Each end of a robot's elbow joint needs a closure that holds a taper roller bearing in its seat and keeps out dust and splashes. The seat is a 42 mm bore in a flat aluminium cheek, the bearing's outer ring lies 2.5 mm below the cheek's face, and four M4 threads stand on a 52 mm circle round it. The inner ring and the 20 mm pin end level with the outer ring and swing 130°, so they must not be touched; the bearing pushes outward with up to 5 kN in a jam. For the year's robots 400 are needed.

The closure has to press one ring and miss the other. It is a turned disc of 6061-T6 with a spigot 2.5 mm long, which reaches the outer ring when the disc lies on the cheek. The spigot is 41.95 mm across, a sliding fit in the bore.

Inside 37 mm the spigot is hollowed 2 mm deep. The inner ring and the pin turn freely there, and the middle is still 4.5 mm thick.

The flange is 4 mm thick and 62 mm across, just enough for four countersunk M4 heads to lie inside the rim. Nothing stands out for dirt to collect on. In a jam each screw carries 1.25 kN, about 142 MPa on its 8.8 mm² of thread section.

The model, in OpenSCAD:

```openscad
// Elbow cap.

$fn = 192;

LEAD = 0.5;  // lead-in chamfer
SEAT_PRESS = 0.02;
PLAY = 0.03;  // off a locating spigot
CLEARANCE = 4.5;  // M4
SUNK_HEAD = 2.24;  // ISO 10642: head over thread diameter
ELBOW_BEARING = [20, 42, 15];
ELBOW_CAP_D = 62;
ELBOW_CAP_PCD = 52;
CAP_T = 4;
CAP_SPIGOT = 2.5;
CAP_RELIEF = 2;
d = 4;
eps = 0.01;

module ring_of(pcd, count, start = 0) {
    for (k = [0 : count - 1])
        rotate([0, 0, start + 360 * k / count])
            translate([pcd / 2, 0, 0])
                children();
}

module countersunk_hole(d, depth) {
    big = SUNK_HEAD * d / 2;
    small = CLEARANCE / 2;
    rotate_extrude()
        polygon([
            [0, eps], [big + eps, eps], [small, small - big],
            [small, -depth - eps], [0, -depth - eps]
        ]);
}

// A cap whose spigot presses the bearing's outer ring and clears the inner one.
module seat_cap_profile(d, bearing) {
    r = (bearing[1] - SEAT_PRESS - PLAY) / 2;
    relief = bearing[1] / 2 - 2.5;
    polygon([
        [0, CAP_T], [d / 2 - 0.3, CAP_T], [d / 2, CAP_T - 0.3], [d / 2, 0],
        [r, 0], [r, LEAD - CAP_SPIGOT], [r - LEAD, -CAP_SPIGOT],
        [relief, -CAP_SPIGOT], [relief, CAP_RELIEF - CAP_SPIGOT],
        [0, CAP_RELIEF - CAP_SPIGOT]
    ]);
}

difference() {
    rotate_extrude()
        seat_cap_profile(ELBOW_CAP_D, ELBOW_BEARING);
    translate([0, 0, CAP_T])
        ring_of(ELBOW_CAP_PCD, 4)
            countersunk_hole(d, CAP_T);
}
```
